This is the top of a palletizing robot's floor frame. It carries the robot's column and the cabinet round it. Datum: column axis, top face; x runs along the frame. 150 a year, indoors.

- Fixed below to a tube frame, x -532 to 748, y ±360. Its 80 mm tubes, of 5 mm wall, run round the edge and across at x ±190.
- Column sole: four M12 screws from above on a 250 mm square, and two 10 mm pins at y ±125.
- Column moment: 1,360 N m at rest and 2,410 N m when the shoulder's brake stops the arm, in any direction.
- Cabinet: six M5 screws from below at x -112, 268 and 648, y ±196.
- Device plate: M6 from above at x 180, 370 and 560, y 25.
- Conduit gland M25 x 1.5 from below at (300, -130).
- Two pallet guides, each with four M10 screws on 46 x 42 mm, centred at (-496, ±294).
- Floor anchors at y ±372 have 22 mm seats that must be reached from above.

The moment sets the thickness. Two of the column's screws share 2,410 / 0.25 = 9.6 kN, so each pulls 4.8 kN; across a diagonal, one alone takes 6.8 kN. In 15 mm of S235 an M12 thread has 1.25 diameters of engagement, so the screws need no nuts underneath.

The outline follows the frame, 1,280 x 720 mm, and stops 1 mm short of the anchor seats. It is laser cut. Welding to the frame will pull the plate, so every hole is drilled, tapped or reamed afterwards in one jig; that keeps the column's pin holes in place. The M6 hole at x 180 and the eight guide threads lie over tubes, so there drill and tap run on through the 5 mm wall.

The column pins are pressed into the deck, and the cabinet's M5 screws pass through 5.5 mm holes. The eight guide threads stay open until a site fits guides, so their mouths are countersunk to 11 mm. The outer edge is broken by 0.3 mm, as hands meet it.

The part in build123d (millimetres):

```python
"""Deck."""

from types import SimpleNamespace as Sizes
from typing import NamedTuple
from build123d import *

Z = Vector(0, 0, 1)
PITCH = {2.5: 0.45, 3: 0.5, 4: 0.7, 5: 0.8, 6: 1, 8: 1.25, 10: 1.5, 12: 1.75, 16: 2, 9.73: 0.907, 17: 1, 25: 1.5, 28: 1}  # 9.73 is G1/8; the last three are fine threads
CLEAR = {2.5: 2.9, 3: 3.4, 4: 4.5, 5: 5.5, 6: 6.6, 8: 9, 10: 11, 12: 13.5, 16: 17.5}
PRESSED = -0.02
EDGE_BREAK = 0.3


class Holes(NamedTuple):
    """Like holes: (mouth, way in) of each, diameter, depth, tapped depth, countersink, and whether they are reamed."""
    places: list
    d: float
    depth: float
    thread: float = 0
    sink: float = 0
    reamed: bool = False


def circle(r, count, z=0.0, start=0.0):
    return [Vector(r, 0, z).rotate(Axis.Z, start + k * 360 / count) for k in range(count)]


def corners(dx, dy, z=0.0, x=0.0, y=0.0):
    return [Vector(x + i * dx / 2, y + k * dy / 2, z) for i in (-1, 1) for k in (-1, 1)]


def along(points, way=-Z):
    return [(Vector(p), way) for p in points]


def tapped_through(points, d, thick, way=-Z):
    return Holes(along(points, way), d, thick, thick)


def dowel_holes(places, pin, play, depth=0.0):
    """Reamed for a pin (diameter, length), half of which they take unless a depth is given."""
    return Holes(places, pin[0] + play, depth or pin[1] / 2 + 1, reamed=True)


def frame(origin, z=Z, x=None):
    return Plane(origin=origin, z_dir=z, x_dir=x).location


BASE_X0, BASE_X1, BASE_W = -532, 748, 720
BASE_L, BASE_X = BASE_X1 - BASE_X0, (BASE_X0 + BASE_X1) / 2
DECK_T = 15
COLUMN = Sizes(side=200, wall=8, r=16)
SOLE_PITCH = 250
MOUNT_DOWEL = (10, 30)
CAB_X0 = -207
CAB_X1 = 743
CAB_W = 432
SHEET = 2
CAB_INSIDE = CAB_W - 2 * SHEET
ANGLE = Sizes(side=30, wall=5, length=880, pitch=380)
ANGLE_X = (CAB_X0 + CAB_X1) / 2
CONDUIT = 28
FLOOR_CONDUIT = 18
MAINS_CORD = 11
AIR_LINE = 10
ARM_CABLE = 16
THIN_CABLE = 4
GLANDS = {"Gland M12": (12, THIN_CABLE), "Gland M16": (16, AIR_LINE), "Gland M20": (20, MAINS_CORD), "Gland M25": (25, ARM_CABLE), "Gland M36": (36, CONDUIT),
          "Conduit gland M25": (25, FLOOR_CONDUIT)}  # thread, and what it is tightened on
DECK_WAY = (300, -130)
BACKPLATE = Sizes(x0=COLUMN.side / 2, x1=620, height=690, flange=40, relief=12)


def turned(points, mode=Mode.ADD):
    """Revolves the outline (radius, z) about z."""
    with BuildSketch(Plane.XZ) as section:
        Polygon(*points, align=None)
    revolve(section.sketch, Axis.Z, mode=mode)


def core_drill(d):
    return round((d - PITCH[d]) * 10 + 0.01) / 10


def hole_shape(h, clear):
    r, core = h.d / 2, core_drill(h.d) / 2 if h.thread else 0
    mouth = [(0, 1), (h.sink / 2 + 1, 1), (r, r - h.sink / 2)] if h.sink else [(0, clear), (r, clear)]
    floor = [(r, -h.thread), (core, -h.thread), (core, -h.depth)] if 0 < h.thread < h.depth else [(r, -h.depth)]
    with BuildPart() as hole:
        turned([*mouth, *floor, (0, -h.depth - 0.3 * h.d * h.reamed)])
    return hole.part


def drill(*sets, clear=0.0):
    """Drills, taps and countersinks; clear starts the cut above a mouth that is slanted or round."""
    for h in sets:
        hole = hole_shape(h, clear)
        with Locations(*[frame(p, -way) for p, way in h.places]):
            add(hole, mode=Mode.SUBTRACT)


def break_edges(t, size):
    """Chamfers both edges of each cut face of a sheet that is t thick; a size of 0 leaves them as cut."""
    def across(e):
        return abs(e.length - t) < 1e-6

    if size:
        chamfer([e for cut in faces() if any(map(across, cut.edges())) for e in cut.edges() if not across(e)], size)


ANGLE_Y = CAB_INSIDE / 2 - 18
BACKPLATE_FOOT = [Vector(x, BACKPLATE.flange - 15, 0) for x in (180, 370, 560)]
DECK_HOLES = {
    "column": tapped_through(corners(SOLE_PITCH, SOLE_PITCH), 12, DECK_T),
    "cabinet": Holes(along([(ANGLE_X + i * ANGLE.pitch, k * ANGLE_Y, -DECK_T) for i in (-1, 0, 1) for k in (-1, 1)], Z), CLEAR[5], DECK_T),
    "backplate": tapped_through(BACKPLATE_FOOT, 6, DECK_T),
    "column dowels": dowel_holes(along(circle(SOLE_PITCH / 2, 2, 0, 90)), MOUNT_DOWEL, PRESSED, DECK_T),
    "conduit": tapped_through([Vector(DECK_WAY) - Z * DECK_T], GLANDS["Conduit gland M25"][0], DECK_T, Z),
    "pallet guides": tapped_through([p for k in (-1, 1) for p in corners(46, 42, 0, BASE_X0 + 36, k * 294)], 10, DECK_T)._replace(sink=11)}  # these stay open, so their mouths are countersunk
edge = EDGE_BREAK

with BuildPart() as deck:
    with BuildSketch():
        with Locations((BASE_X, 0)):
            RectangleRounded(BASE_L, BASE_W, 3)
    extrude(amount=-DECK_T)
    break_edges(DECK_T, edge)
    drill(*DECK_HOLES.values())

result = deck.part
```
